Wheel of an axial exhaust fan: 250 m³/h against tens of pascals, at 2,800 rpm on a 40 W motor. It turns clockwise seen from the room and blows away from the room.

- Datum: the rear face of the hub, on the axis.
- Shaft: 6 mm ground land (g6) with a flat 2.2 mm from the axis. The land reaches 0.9 mm in front of the datum, then an M6 thread begins. Steel washers, 12 mm across, clamp the hub front and rear.
- Duct: 73.5 mm bore radius, 72.9 mm at its seam. Keep 3 mm clear.
- Behind: a motor nose 28 mm across at 5.5 mm, and the motor, 75 mm across, at 12.5 mm. Further back, three arms cross the air.
- In front: a wire guard at 26.5 mm, whose four legs cross the air. Stay 5 mm off it.
- Steam, grease and cleaner.
- 60,000 needed yearly.

The short land suits a thin hub, so the whole wheel is one piece of 0.5 mm stainless 304, blanked and formed in a press. It resists steam and cleaner without a coat.

At 139 mm it clears the bore by 4 mm and the seam by 3.4 mm. Seven cambered blades slope about 37° at their radial centre lines, and less toward the leading edge. Their leading edges stand about 10 mm in front of the hub, and their trailing edges reach 12 mm behind it, outside the motor's radius.

Each blade narrows to about 13 mm at its neck, which would be limp in flat sheet. The arms excite it at 3 × 2,800/60 = 140 Hz, so a rib 8 mm wide and 1.2 mm high runs along the neck. I estimate the blade mode at about 170 Hz. That is above the arms' frequency but only 9% below that of the guard's legs, 4 × 2,800/60 = 187 Hz, so it is to be tested against both. A ring bead stiffens the hub.

The hole is shaved to 6 H8 with a matching flat: the round part centres the wheel and the flat drives it.

The part in CadQuery (millimetres):

```python
"""Impeller. Seven sickle blades and their hub, pressed from one piece of bright-annealed sheet."""

from math import cos, hypot, pi, radians, sin, sqrt, tan
import cadquery as cq

BLADES = 7
FAN_R = 69.5
FAN_T = 0.5
HUB_R, HUB_BEAD_R, HUB_BEAD_W, HUB_BEAD_H = 30, 22.5, 7, 1.2
ROOT, TWIST_RUN, CAMBER = 27.5, 11, 0.014
PITCH = 0.75  # a blade falls by PITCH * y + CAMBER * y * y across its width
BLADE_HALF_W = 38
RIB_END, RIB_W, RIB_H, RIB_RISE, RIB_FADE = 44, 8, 1.2, 4, 8  # a pressed rib stiffens each blade's neck
LEADING_EDGE = [(30.5, -7), (36.5, -5.5), (45, -8.5), (54, -16), (60.5, -25.5)]
TRAILING_EDGE = [(61, 12.5), (52, 13), (44, 11), (35, 7.5), (30.5, 8.5)]
TIP_ANGLES = (-22.5, 5)
SHAFT_THREAD = 6
SHAFT_FLAT = 2.2


def bead(line, middle, width, height, base):
    """Four tangent arcs that carry line on across middle, rising by height; a negative width runs back."""
    for step, rise in ((-1, 0.5), (0, 1), (1, 0.5), (2, 0)):
        line = line.tangentArcPoint((middle + step * width / 4, base + rise * height), relative=False)
    return line


def ease(share):
    return (1 - cos(pi * min(max(share, 0), 1))) / 2


def blade_height(x, y):
    """A blade's rear face: it leaves the hub flat at x = ROOT, then twists, with a rib along its neck."""
    rib = ease((x - ROOT) / RIB_RISE) * ease((RIB_END - x) / RIB_FADE) * ease(1 - 2 * abs(y) / RIB_W)
    return RIB_H * rib - ease((x - ROOT) / TWIST_RUN) * (PITCH * y + CAMBER * y * y)


def blade_sheet():
    """The twisted, cambered sheet that one blade is cut from."""
    half = [*(RIB_W * k / 6 for k in range(1, 6)), *(BLADE_HALF_W * k / 4 for k in range(1, 5))]
    across, step = sorted([0, *half, *(-y for y in half)]), 0.001
    lofts = []
    for stations in ([ROOT + (RIB_END - ROOT) * k / 12 for k in range(13)], [RIB_END, FAN_R + 6]):
        sections = []
        for x in stations:
            back, front = [], []
            for y in across:
                z = blade_height(x, y)
                slopes = ((near - z) / step for near in (blade_height(x + step, y), blade_height(x, y + step)))
                back.append((y, z))
                front.append((y, z + FAN_T * hypot(1, *slopes)))
            section = (
                cq.Workplane("YZ", origin=(x, 0, 0))
                .spline(back, parameters=across)
                .lineTo(*front[-1])
                .spline(front[::-1], parameters=across)  # across is symmetric, so it serves both ways
                .close()
            )
            sections.append(section.val())
        lofts.append(cq.Workplane(obj=cq.Solid.makeLoft(sections)))
    return lofts[0].union(lofts[1])


def blade_outline():
    root = sqrt(HUB_R**2 - ROOT**2)
    first, last = TIP_ANGLES
    rim = cq.Edge.makeThreePointArc(
        *(
            cq.Vector(FAN_R * cos(radians(a)), FAN_R * sin(radians(a)), 0)
            for a in (first, (first + last) / 2, last)
        )
    )
    leading = cq.Edge.makeSpline([cq.Vector(*p) for p in [(ROOT, -root), *LEADING_EDGE]])
    leading_tip = cq.Edge.makeSpline(
        [leading.endPoint(), rim.startPoint()],
        tangents=[leading.tangentAt(1) * 2, rim.tangentAt(0) * 2],
        scale=False,
    )
    trailing = cq.Edge.makeSpline([cq.Vector(*p) for p in [*TRAILING_EDGE, (ROOT, root)]])
    trailing_tip = cq.Edge.makeSpline(
        [rim.endPoint(), trailing.startPoint()],
        tangents=[rim.tangentAt(1), trailing.tangentAt(0)],
    )
    neck = cq.Edge.makeLine(cq.Vector(ROOT, root), cq.Vector(ROOT, -root))
    return cq.Wire.assembleEdges([leading, leading_tip, rim, trailing_tip, trailing, neck])


def hub_sheet():
    """The beaded hub, with a flat for each blade."""
    line = cq.Workplane("XZ").moveTo(0, 0).lineTo(HUB_BEAD_R - HUB_BEAD_W / 2, 0)
    line = bead(line, HUB_BEAD_R, HUB_BEAD_W, HUB_BEAD_H, 0)
    line = line.lineTo(HUB_R, 0).lineTo(HUB_R, FAN_T).lineTo(HUB_BEAD_R + HUB_BEAD_W / 2, FAN_T)
    line = bead(line, HUB_BEAD_R, -HUB_BEAD_W, HUB_BEAD_H, FAN_T)
    hub = line.lineTo(0, FAN_T).close().revolve(360, (0, 0, 0), (0, 1, 0))
    flats = (
        cq.Workplane("XY")
        .polygon(BLADES, 2 * ROOT / cos(pi / BLADES))
        .extrude(2 * HUB_BEAD_H, both=True)
        .rotate((0, 0, 0), (0, 0, 1), 180 / BLADES)
    )
    return hub.intersect(flats)


def shaft_section():
    half_flat = sqrt((SHAFT_THREAD / 2) ** 2 - SHAFT_FLAT**2)
    return (
        cq.Workplane("XY")
        .moveTo(SHAFT_FLAT, half_flat)
        .threePointArc((-SHAFT_THREAD / 2, 0), (SHAFT_FLAT, -half_flat))
        .close()
    )


blade = blade_sheet().intersect(
    cq.Workplane("XY").add(blade_outline()).toPending().extrude(BLADE_HALF_W, both=True)
)

impeller = hub_sheet()
for i in range(BLADES):
    impeller = impeller.union(blade.rotate((0, 0, 0), (0, 0, 1), 360 * i / BLADES))
impeller = impeller.cut(shaft_section().extrude(2 * FAN_T, both=True))  # shaved to fit the shaft's land and flat

result = impeller
```
